This shelf carries a kiosk's electronics and parts them from pumps below. From its middle, side ledges 340 long offer M4 threads at x = ±212, y = 0 and ±120; cable grommets limit it to x = ±228.5. It goes in level, with its units on, through the welded cabinet's door opening, which is 452 wide. A chamber hangs from M4 points at (±40, -32). Leads need 30 mm holes at (-146, 135), (-101, 135), (-56, 135) and (-126, -37). Units are screwed from above with M4: supply carrier (142±45, -36±116), charger (14±57, -124), fuse block (47, 40±42), player (-122±72, -106), modem (14±42, -60), counter (47, 125±19), earth bar (142±42, 125), control box (-96±97, 50). Its board takes M3 at (-96±75, 50±45). Screw heads 7.6 across protrude under the carrier at (142±25, -36±75). Total load is 60 N; 200 a year.

Stiffness comes from the edges. A flat sheet 340 deep and 1.2 thick, spanning 424 between its screws, would sag about 6 mm under 60 N. With the front and rear edges turned up 15 mm it sags about 0.12 mm.

Galvanised steel, laser cut and folded, needs no coat in this dry bay. The shelf is 448 wide, 4.5 mm short of the grommets at each side. The door opening sets the width: it leaves 2 mm at each side as the shelf goes in.

Every unit is undone from above, so 5.4 holes take pressed-in M4 nuts and 4.2 holes the board's M3 standoffs; no one has to hold a nut underneath. Holes of 5.0 at ledges and chamber give M4 screws some play over so wide a welded cabinet. Four 11 mm holes clear the screw heads under the supply's carrier, which therefore lies flat.

CAD program (build123d, mm):

```python
"""Divider."""

import math
from build123d import *

LIGHT, LIGHT_R = 1.2, 1.5  # galvanised inner pieces
LINER, LINER_R = 1, 1  # stainless chambers
CORNER_GAP = 0.2  # between the walls of a folded box
M4_HOLE = 4.5
CLINCH = {3: (4.2, 6.3, 1.5), 4: (5.4, 7.9, 2), 6: (8.7, 11, 4)}  # thread: hole, body diameter, body height
DIVIDER_GROMMET_HOLE = 30
DEPTH = 550
SHELF_Y = 70
SHELF_W = 448
SHELF_D = 340
SHELF_RIM = 15
LEDGE_SCREW_X = 212
LEDGE_SCREW_YS = (-120, 0, 120)
PAN_SCREW_POINTS, DIVIDER_SCREW_POINTS = ([(x, y) for x in (-LEDGE_SCREW_X, LEDGE_SCREW_X) for y in ys] for ys in (LEDGE_SCREW_YS[1:], LEDGE_SCREW_YS))
HAND_BACK_Y = 300
HANGER_LIP = 22
HANGER_XS = (-40, 40)
HANGER_SCREW_Y = HAND_BACK_Y + LINER + LINER_R + HANGER_LIP / 2
SUPPLY_AT = (142, -36)
SUPPLY_HOLES = [(x, y) for x in (-25, 25) for y in (-75, 75)]
CARRIER_SCREWS = [(x, y) for x in (-45, 45) for y in (-116, 116)]
CARRIER_RELIEF = 11
UNITS = {  # name: place, size, and the way from its middle to either lug's hole
    "Charger": ((14, -124), (100, 80, 32), (57, 0)),
    "Fuse block": ((47, 40), (60, 70, 30), (0, 42)),
    "Media player": ((-122, -106), (130, 90, 28), (72, 0)),
    "Modem": ((14, -60), (70, 40, 22), (42, 0)),
    "Use counter": ((47, 125), (48, 24, 22), (0, 19)),
    "Earth bar": ((142, 125), (70, 14, 14), (42, 0)),
}
DIVIDER_WAYS = [*[(x, 135) for x in (-146, -101, -56)], (-126, -37)]
BOARD_AT = (-96, 50)
BOARD_HOLES = [(x, y) for x in (-75, 75) for y in (-45, 45)]
BOX_SCREW_XS = (-97, 97)


def shifted(points, by):
    return [(x + by[0], y + by[1]) for x, y in points]


def wall(plane, points, thickness):
    """A flat wall on plane, its thickness along the plane's normal."""
    with BuildSketch(plane) as outline:
        Polygon(*points, align=None)
    extrude(outline.sketch, amount=thickness, dir=plane.z_dir)


def oblong(x0, x1, y0, y1):
    return [(x0, y0), (x1, y0), (x1, y1), (x0, y1)]


def bend(plane, start, end, angle, thickness, radius):
    """Bends a wall's edge (the metal on its left) toward the plane's normal. Gives the next wall's plane: its origin mid-edge, y away from the bend."""
    a, b = plane.from_local_coords(start), plane.from_local_coords(end)
    edge = Plane((a + b) / 2, a - b, plane.z_dir)
    axis = Axis(edge.origin + edge.z_dir * (thickness + radius if angle > 0 else -radius), edge.x_dir * math.copysign(1, angle))
    with BuildSketch(Plane(edge.origin, edge.x_dir, -edge.y_dir)) as cut_edge:
        Rectangle((a - b).length, thickness, align=(Align.CENTER, Align.MIN))
    revolve(cut_edge.sketch, axis, abs(angle))
    turned = lambda way: way.rotate(Axis((0, 0, 0), axis.direction), abs(angle))
    return Plane(axis.position + turned(edge.origin - axis.position), edge.x_dir, turned(edge.z_dir))


def flange(plane, start, end, angle, flat, thickness, radius, wider=0):
    """A bend and a square flange with this much flat; wider closes the corners of a box."""
    leg = bend(plane, start, end, angle, thickness, radius)
    half = math.dist(start, end) / 2 + wider
    wall(leg, oblong(-half, half, 0, flat), thickness)
    return leg


def tray(plane, width, length, heights, thickness, radius):
    """A folded tray, by its outside sizes; heights are those of the walls at -y, +x, +y and -x (0 for none). Gives the walls' planes."""
    edge = thickness + radius
    insets = [edge * bool(height) for height in heights]
    corners = oblong(-width / 2 + insets[3], width / 2 - insets[1], -length / 2 + insets[0], length / 2 - insets[2])
    wall(plane, corners, thickness)
    wider = (radius - CORNER_GAP) * all(heights)
    return [flange(plane, a, b, 90, height - edge, thickness, radius, wider) for a, b, height in zip(corners, corners[1:] + corners[:1], heights) if height]


def pierce(plane, diameter, points, reach=4):
    """Round holes through the wall that lies on plane."""
    with BuildSketch(plane) as holes:
        with Locations(*points):
            Circle(diameter / 2)
    extrude(holes.sketch, amount=reach, both=True, mode=Mode.SUBTRACT)


def unit_screws():
    """Where the supply's carrier and the units' lugs are screwed to the divider, all from above."""
    return shifted(CARRIER_SCREWS, SUPPLY_AT) + [(x + way * dx, y + way * dy) for (x, y), _, (dx, dy) in UNITS.values() for way in (-1, 1)]


with BuildPart() as divider:
    tray(Plane.XY, SHELF_W, SHELF_D, (SHELF_RIM, 0, SHELF_RIM, 0), LIGHT, LIGHT_R)
    pierce(Plane.XY, M4_HOLE + 0.5, DIVIDER_SCREW_POINTS + [(x, HANGER_SCREW_Y - DEPTH / 2 - SHELF_Y) for x in HANGER_XS])
    pierce(Plane.XY, DIVIDER_GROMMET_HOLE, DIVIDER_WAYS)
    pierce(Plane.XY, CLINCH[4][0], unit_screws() + shifted([(x, 0) for x in BOX_SCREW_XS], BOARD_AT))
    pierce(Plane.XY, CLINCH[3][0], shifted(BOARD_HOLES, BOARD_AT))
    pierce(Plane.XY, CARRIER_RELIEF, shifted(SUPPLY_HOLES, SUPPLY_AT))

result = divider.part
```
